Head of a sewer crawler's lift: it holds a 1.5 kg camera and seals the electronics behind it. Origin: centre of the camera's mouth; x back, z up.

- Camera socket: 3 mm flange, 31.8 mm collar with O-ring, 20 mm deep; four M3 at y, z = ±12.9
- Contact insert: 16 mm, x = 20 to 29.5, wires behind
- Lock spindle: upright at x = 14; 10 mm stem, 17 mm flange under the lid; 3 mm stop pin at x = 5.5
- Lower links: hollow 10 mm trunnions at x = 28, z = 11.5, in 12 mm bushes with O-rings, reaching in to y = ±11.5
- Upper links: 6 mm pins with M5 ends at x = 56, z = 24.5
- Links lie outside y = ±25, the upper ones' bush flanges outside ±24.1; they swing 65 degrees
- Folded, it rests on a bracket at z = -8.5, from x = 39
- Hull starts at x = 77
- Circuit board 27 x 34 mm, plugs downward, under a 2.5 mm lid
- Up to 80 N at the camera; 10 m of sewage; 200 a year

All of this weight hangs on the lift, so the nose is 6061, hard-anodised against sewage. Milling from five sides reaches every seat, and a single block has no seams to seal.

It is 73 mm long, which leaves 4 mm to the hull. The sides are cut back to y = ±24 behind x = 9.5 and under z = 33. The links fold into these recesses, under an overhanging roof.

The front well for the board's plugs is 24 mm wide. Between it and each side stand 12 mm of metal, enough for the bush, its O-ring and an M3 keeper screw in line. The hollow trunnions open straight into the well, so the leads come out beside their plugs.

The upper pins sit in 6 mm pilot holes, 3 mm deep, ahead of their M5 threads. The pilots take the bending, not the threads. A flat at z = -8.5 meets the bracket.

The board lies on a ledge at z = 29, and the lid seals radially in the room's rim.

CAD program (build123d, mm):

```python
"""Nose."""

import math
from build123d import *

PITCH = {2: 0.4, 2.5: 0.45, 3: 0.5, 4: 0.7, 5: 0.8, 6: 1, 8: 1, 14: 1, 20: 1, 30: 1.5}
LEAD, TIGHT = 0.4, 0.02  # lead-in chamfer of seats and shaft ends; interference of pressed pins, bushes and gears
GROOVE_DEEP = 1.15
PROW_TOP = 14.5
LINK_L = 167
UPPER_PIVOT, LOWER_PIVOT = (27, 47.5), (-1, 34.5)
PIVOT_D = 10
PIVOT_SEAT = 12
BUSH_L = 6
PIVOT_GLAND = 1.8
PIN_D = 6
NOSE_X, NOSE_Z = -196, 23
NOSE_L, NOSE_HALF, NOSE_TOP, NOSE_FLAT, NOSE_SHOULDER, NOSE_KEEL = 73, 34.5, 40, 27, 35, 25.5
CONE_R, CONE_Z, CONE_ANGLE, NOSE_BLEND = 38.5, 3, 25, 1
CHEEK_L, CORE_HALF, CORE_KEEL, KEEL_STEP, KEEL_END, ROOF_UNDER = 9.5, 24, 18, 11.5, 37, 33
NOSE_UNDER = PROW_TOP - NOSE_Z  # folded, the nose rests on the bracket, whose top is PROW_TOP
NOSE_UPPER = (UPPER_PIVOT[0] - LINK_L - NOSE_X, UPPER_PIVOT[1] - NOSE_Z)
NOSE_LOWER = (LOWER_PIVOT[0] - LINK_L - NOSE_X, LOWER_PIVOT[1] - NOSE_Z)
NOSE_LEDGE, NOSE_ROOM_HALF, KEEPER_X, KEEPER_Y = 29, 12, NOSE_LOWER[0] + 0.5, 14.5
NOSE_BOARD_SCREWS, NOSE_BOARD_GRIP = [(45, s * 14.3) for s in (-1, 1)], 4.4
LID_T = 2.5
LID_PLAY = 0.1
LID_GLAND = 2.2
LID_SCREWS = [(x, s * y) for x, y in ((15.5, 12.5), (62.5, 21)) for s in (-1, 1)]
SOCKET_T = 3
SOCKET_HALF = 18
SOCKET_TOP = 17.5
SOCKET_R = 22
SOCKET_PCD = 36.5
SOCKET_SCREWS = [(a * SOCKET_PCD / math.sqrt(8), b * SOCKET_PCD / math.sqrt(8)) for a in (-1, 1) for b in (-1, 1)]
SOCKET_L = 20
LOCK_X = 14
LOCK_STEM_D = 10
LOCK_STOP_R = 8.5
LOCK_STOP_D = 3
INSERT_L = 11
INSERT_SEAT = 16.05
INSERT_WAY = 14
WAY_L = 7.5
INSERT_NOSE_L = 1.5
RING_ROOM = 31.9
LOCK_ROOM = 17.4
LOCK_STOP_DEEP = 8.3
NOSE_WELLS = [(26, 51.5, NOSE_ROOM_HALF, 9.5), (34, 58, 6.5, -6.5)]  # front, rear, half width and floor; the circuit board's sockets hang in the first
UP = (0, 0, 1)
AHEAD = (-1, 0, 0)
BEHIND = (1, 0, 0)
SIDES = (-1, 1)  # near, far


def polar(r, degrees):
    return r * math.cos(math.radians(degrees)), r * math.sin(math.radians(degrees))


def tan(degrees):
    return math.tan(math.radians(degrees))


def belt(rounds, grow=0):
    """The outline that a taut belt takes anticlockwise round circles (x, y, radius); it passes inside a negative one."""
    rounds = [(Vector(x, y), r + grow) for x, y, r in rounds]
    normals = []
    for (a, ra), (b, rb) in zip(rounds, rounds[1:] + rounds[:1]):
        lean = math.acos(max(-1, min(1, round((ra - rb) / (b - a).length, 12))))
        normals.append(math.degrees(math.atan2((b - a).Y, (b - a).X) - lean))
    edges = []
    for k, (centre, r) in enumerate(rounds):
        after, r_after = rounds[(k + 1) % len(rounds)]
        turn = (normals[k] - normals[k - 1]) % 360 - (360 if r < 0 else 0)
        if r:
            edges.append(Edge.make_three_point_arc(*(centre + Vector(polar(r, normals[k - 1] + turn * t)) for t in (0, 0.5, 1))))
        start, end = centre + Vector(polar(r, normals[k])), after + Vector(polar(r_after, normals[k]))
        if (end - start).length > 1e-4:
            edges.append(Edge.make_line(start, end))
    return Face(Wire(edges))


def corners(points):
    """The circles that round off a polygon with the corners (x, y) or (x, y, radius), for belt."""
    points = [(Vector(*p[:2]), p[2] if len(p) > 2 else 0) for p in points]
    if sum(a.cross(b).Z for (a, _), (b, _) in zip(points, points[1:] + points[:1])) < 0:
        points.reverse()
    rounds = []
    for k, (at, r) in enumerate(points):
        back, on = ((points[j % len(points)][0] - at).normalized() for j in (k - 1, k + 1))
        centre = at + (back + on) * (r / abs(back.cross(on).Z)) if r else at
        rounds.append((centre.X, centre.Y, math.copysign(r, on.cross(back).Z)))
    return rounds


def outline(*points):
    return belt(corners(points))


def oblong(x0, x1, y0, y1, r=0):
    return corners([(x0, y0, r), (x1, y0, r), (x1, y1, r), (x0, y1, r)])


def both_sides(points):
    """A polygon that is symmetric about its x axis, from the half with positive y."""
    return [*points, *[(p[0], -p[1], *p[2:]) for p in points[::-1] if p[1]]]


def disc(d, x=0, y=0):
    return Face(Wire.make_circle(d / 2, Plane((x, y, 0))))


def pad(face, start, end, plane=Plane.XY, mode=Mode.ADD):
    """Extrudes a face that lies on the plane between two heights."""
    extrude(plane.offset(start) * face, amount=end - start, dir=plane.z_dir, mode=mode)


def pocket(face, start, end, plane=Plane.XY):
    pad(face, start, end, plane, Mode.SUBTRACT)


def half_section(*steps):
    """The face to revolve about z, from (diameter, z)."""
    return Face(Wire.make_polygon([(d / 2, 0, z) for d, z in steps]))


def holes(places, way, steps):
    """A stepped hole (diameter, depth) at each place; way points out of the metal."""
    tool = Solid.revolve(half_section((0, 0), *[(d, -deep) for d, deep in steps], (0, -steps[-1][1])), 360, Axis.Z)
    add([tool.moved(Plane(p, z_dir=way).location) for p in places], mode=Mode.SUBTRACT)


def plain(d, deep, start=0):
    return [(d, start), (d, deep)]


def seat(d, deep, start=0):
    return [(d + 2 * LEAD, start), (d, start + LEAD), (d, deep)]


def tapped(m, grip, start=0):
    """A blind thread for a screw that enters by grip, with room for the tap's lead."""
    spare = math.ceil(16 * PITCH[m] - 1e-6) / 10
    return plain(m, grip + spare, start) + plain(m - PITCH[m], grip + 2 * spare, grip + spare)


SIDE_VIEW = Plane.XZ  # its heights run toward the near side
NOSE_ROOM = corners(both_sides([(26, 17.5, 5.5), (60, 17.5, 5.5)]))
LID = corners(both_sides([(2.5, 9, 8), (15.5, 24.2, 8), (70.5, 24.2, 4.2)]))
NOSE_RECESS = outline((CHEEK_L, -30), (NOSE_L + 1, -30), (NOSE_L + 1, ROOF_UNDER), (25, ROOF_UNDER, 6), (CHEEK_L, 18, 12))


def socket_outline(grow=0):
    face = (disc(2 * (SOCKET_R + grow)) & belt(oblong(-SOCKET_HALF - grow, SOCKET_HALF + grow, -2 * SOCKET_R, SOCKET_TOP + grow))).face()
    return face.fillet_2d(4 + grow, face.vertices())


PIN_PILOT = 3
PIN_THREAD = 9.5


def keel_section(half, keel, top, blend=0):
    """Upright sides, and under them a right-angled V with a round keel."""
    knee = half - keel * math.sqrt(2)
    return outline((0, -keel * math.sqrt(2), keel), *[(y, z, blend) for y, z in ((half, knee), *top, *[(-y, z) for y, z in top[::-1]], (-half, knee))])


LID_Z = NOSE_TOP - LID_T
INSERT_BODY = INSERT_L - INSERT_NOSE_L
LOCK_BORE = LOCK_STEM_D + 0.03
LOCK_STOP = (LOCK_X - LOCK_STOP_R, 0)  # a pin in the wall round the spindle's flange, which is notched for half a turn

with BuildPart() as nose:
    pad(keel_section(NOSE_HALF, NOSE_KEEL, [(NOSE_HALF, NOSE_SHOULDER), (NOSE_FLAT, NOSE_TOP)], NOSE_BLEND), 0, NOSE_L, Plane.YZ)
    revolve(outline((0, CONE_R), (30, CONE_R + 30 * tan(CONE_ANGLE)), (0, 60)).moved(Pos(0, 0, CONE_Z)), Axis((0, 0, CONE_Z), BEHIND), mode=Mode.SUBTRACT)
    fillet([edge for edge in nose.edges() if edge.bounding_box().max.X < NOSE_L / 2], NOSE_BLEND)
    for s in SIDES:
        pocket(NOSE_RECESS, s * CORE_HALF, s * NOSE_HALF, SIDE_VIEW)
        pocket(outline((NOSE_L - 10, s * NOSE_HALF), (NOSE_L, s * NOSE_HALF), (NOSE_L, s * (NOSE_FLAT + 1))), ROOF_UNDER, NOSE_TOP)
    pocket(belt(oblong(-NOSE_HALF, NOSE_HALF, -30, CORE_HALF - CORE_KEEL * math.sqrt(2))) - keel_section(CORE_HALF, CORE_KEEL, [(CORE_HALF, 5)]), KEEL_STEP, NOSE_L, Plane.YZ)
    pocket(outline((KEEL_END, -30), (KEEL_END, NOSE_UNDER), (NOSE_L - 12, NOSE_UNDER), (NOSE_L, 15), (NOSE_L, -30)), -NOSE_HALF, NOSE_HALF, SIDE_VIEW)
    # socket, lock and rooms
    pocket(socket_outline(0.1), 0, SOCKET_T, Plane.YZ)
    holes([(SOCKET_T, 0, 0)], AHEAD, seat(RING_ROOM, SOCKET_L - SOCKET_T))
    holes([(SOCKET_L, 0, 0)], AHEAD, seat(INSERT_SEAT, INSERT_BODY) + plain(INSERT_WAY, INSERT_BODY + WAY_L, INSERT_BODY))
    holes([(SOCKET_T, y, z) for y, z in SOCKET_SCREWS], AHEAD, tapped(3, 5))
    pocket(belt(LID, 0.1), LID_Z, NOSE_TOP)
    pocket(belt(NOSE_ROOM), NOSE_LEDGE, LID_Z)
    pocket(belt(NOSE_ROOM, GROOVE_DEEP - LID_PLAY), LID_Z - LID_GLAND, LID_Z)
    for front, rear, half, floor in NOSE_WELLS:
        pocket(belt(oblong(front, rear, -half, half, 4.2)), floor, NOSE_LEDGE)
    holes([(LOCK_X, 0, LID_Z)], UP, plain(LOCK_ROOM, 2.2) + seat(LOCK_BORE, LID_Z - 14, 2.2))
    holes([(*LOCK_STOP, LID_Z)], UP, plain(LOCK_STOP_D - TIGHT, LOCK_STOP_DEEP) + plain(LOCK_STOP_D - 0.25, LOCK_STOP_DEEP + 0.6, LOCK_STOP_DEEP))
    holes([(x, y, LID_Z) for x, y in LID_SCREWS], UP, tapped(3, 5.5))
    holes([(x, y, NOSE_LEDGE) for x, y in NOSE_BOARD_SCREWS], UP, tapped(2, NOSE_BOARD_GRIP))
    holes([(KEEPER_X, s * KEEPER_Y, NOSE_LEDGE) for s in SIDES], UP, plain(3, NOSE_LEDGE - NOSE_LOWER[1]))
    for s in SIDES:
        gland = BUSH_L - 1 + PIVOT_GLAND
        holes([(NOSE_LOWER[0], s * CORE_HALF, NOSE_LOWER[1])], (0, s, 0), seat(PIVOT_SEAT, gland) + plain(PIVOT_D + 0.4, CORE_HALF - 8, gland))
        holes([(NOSE_UPPER[0], s * CORE_HALF, NOSE_UPPER[1])], (0, s, 0), plain(PIN_D, PIN_PILOT) + tapped(5, PIN_PILOT + PIN_THREAD, PIN_PILOT))

result = nose.part
```
